Sixteen screw heads sit in an open recess on the outside of a robot arm's shoulder. They need a lid that keeps chips out and comes off for retightening. The recess is 154 mm across, and round it runs a machined seat out to 186 mm diameter, set slightly below the casting's rim. In the seat are six M5 threads, 10 mm deep, evenly spaced on a 170 mm circle. The screw heads stop 6 mm below the seat. Behind them the gearbox is closed by its own seal, so the lid need not be tight. Somebody will lean on it: allow 200 N in the middle. Coolant spray outside. 1,500 a year.

Since nothing has to be sealed, a flat disc is enough, with no gasket and no rim. It is 184 mm across, which leaves 1 mm all round in the seat, and has six 5.5 mm holes on the 170 mm circle.

Thickness follows from the hand pressing on it. In 2 mm steel, resting on the edge of the 154 mm recess, 200 N in the middle bends the disc by 0.4 mm at most, and the screw heads are 6 mm away. The disc is laser-cut from mild steel sheet, which needs no tool, and painted against the coolant.

The model, in CadQuery:

```python
"""Shoulder cover."""

import cadquery as cq

CLEAR = {3: 3.4, 4: 4.5, 5: 5.5, 6: 6.6, 8: 9, 10: 11, 12: 13.5}
SHEET_T = 2
SHOULDER_COVER_D = 184

d = SHOULDER_COVER_D

result = (
    cq.Workplane("XY")
    .circle(d / 2)
    .polarArray(d / 2 - 7, 0, 360, 6)
    .circle(CLEAR[5] / 2)
    .extrude(SHEET_T)
)
```
